- Pins plastic parts to blind bosses inside a wafer pod, without screws or glue. Eight a pod, in two kinds of place: 240,000 a year.
- Datum: the boss's mouth. Hole 3.0 mm across there, with 0.6° of draft a side, 6.2 mm deep under the plate and 6.3 mm under the lug, in PC that cracks if it is kept stretched.
- Four pins hold a plate 1.8 mm thick, by slots 3.3 x 3.9 mm.
- Four hold a forked lug 1.6 mm thick, with a gap of 3.5 to 3.6 mm.
- The held parts must keep a little play, so that they can grow with heat.
- Load: only the parts' weight and knocks; working forces press them onto their seats.
- Washed at 60 °C, dried at 70 °C.

One pin serves both places, so one mould makes all 240,000. It is acetal, tough enough to be pressed in.

A plain press fit would keep the whole boss stretched. The peg instead has a 2.6 mm core with four sharp ribs, 3.1 mm across. They crush by 0.05 mm a side in the 3.0 mm hole and grip without loading it all round. The peg is 6.3 mm long, drafted like the hole, with a tapered tip.

Above it is a round neck, 3.15 mm across and 1.8 mm long. With a 6 mm peg the neck would have to stop the pin on the boss's mouth, and the head would end 1.8 mm above the boss. That would leave 0.2 mm over the lug but nothing over the plate, so a plate a few hundredths too thick would be clamped. The neck's step is also only 0.075 mm a side, and a hard push could drive it into the hole. At 6.3 mm the peg's tip stops on the hole's floor instead. The head then ends 1.9 mm above the plate's bosses and 1.8 mm above the lug's, and leaves 0.1 mm over the plate and 0.2 mm over the lug. The head is 4.6 mm across and 1.5 mm high, and overlaps the fork by 0.5 mm a side.

The part in FreeCAD (millimetres):

```python
"""Retainer pin. Z = 0 is the head's underside, 1.9 mm above the mouth of a plate's boss and 1.8 mm above a lug's; the peg points to -Z."""

from math import acos, cos, pi, radians, sin, sqrt, tan

import FreeCAD as App
import Part
from FreeCAD import Vector

DRAFT = 0.6
SLOPE = tan(radians(DRAFT))
PEG_D, PRESS = 3, 0.1  # moulded pegs, and how far their ribs are crushed
PEG_L = 6.3  # its tip stops on the hole's floor, 6.2 deep under the plate and 6.3 under the lug
RETAINER_T = 1.8
PIN_HEAD = 4.6


def cone(r0, z0, r1, z1):
    """A cone about Z, from radius r0 at z0 to r1 at z1."""
    return Part.makeCone(r0, r1, abs(z1 - z0), Vector(0, 0, z0), Vector(0, 0, z1 - z0))


def ribbed(flat, radius, z):
    """The outline at z of a circle and a square, whose sides are flat from the centre and corners on X and Y."""
    def at(r, angle):
        return Vector(r * cos(angle), r * sin(angle), z)

    half = acos(flat / radius)  # half the arc that stands out of each side
    corner = flat * sqrt(2)
    edges = []
    for i in range(4):
        middle = pi / 4 + i * pi / 2
        start, end = at(radius, middle - half), at(radius, middle + half)
        edges += [
            Part.LineSegment(at(corner, middle - pi / 4), start).toShape(),
            Part.Arc(start, at(radius, middle), end).toShape(),
            Part.LineSegment(end, at(corner, middle + pi / 4)).toShape(),
        ]
    return Part.Wire(edges)


def peg(d, z0, z1):
    """A drafted peg with its root at z0. Four sharp ribs crush in a drafted hole, d across at its mouth, and so don't split its boss."""
    r, neck = (d + PRESS) / 2, z1 - 0.8 * (1 if z1 > z0 else -1)
    flat, inset = (r + 0.06) / sqrt(2), abs(z1 - z0) * SLOPE
    ribs = Part.makeLoft([ribbed(flat, r - 0.25, z0), ribbed(flat - inset, r - 0.25 - inset, z1)], True, True)
    r_neck = r - abs(neck - z0) * SLOPE
    envelope = cone(r, z0, r_neck, neck).fuse(cone(r_neck, neck, r - 0.5, z1))
    # the seam goes between two ribs, so that it splits neither
    return ribs.common(envelope.rotated(Vector(0, 0, 0), Vector(0, 0, 1), 45))


def boss(d, z0, z1):
    """A drafted round boss or core pin from z0, d across at its free end z1."""
    return cone(d / 2 + abs(z1 - z0) * SLOPE, z0, d / 2, z1)


def make_retainer_pin():
    head = boss(PIN_HEAD, 0, 1.5)
    shank = boss(PEG_D + 1.5 * PRESS, 0, -RETAINER_T)
    tip = peg(PEG_D, -RETAINER_T, -RETAINER_T - PEG_L)
    return head.fuse(shank).fuse(tip).removeSplitter()


result = make_retainer_pin()
Part.show(result)
```
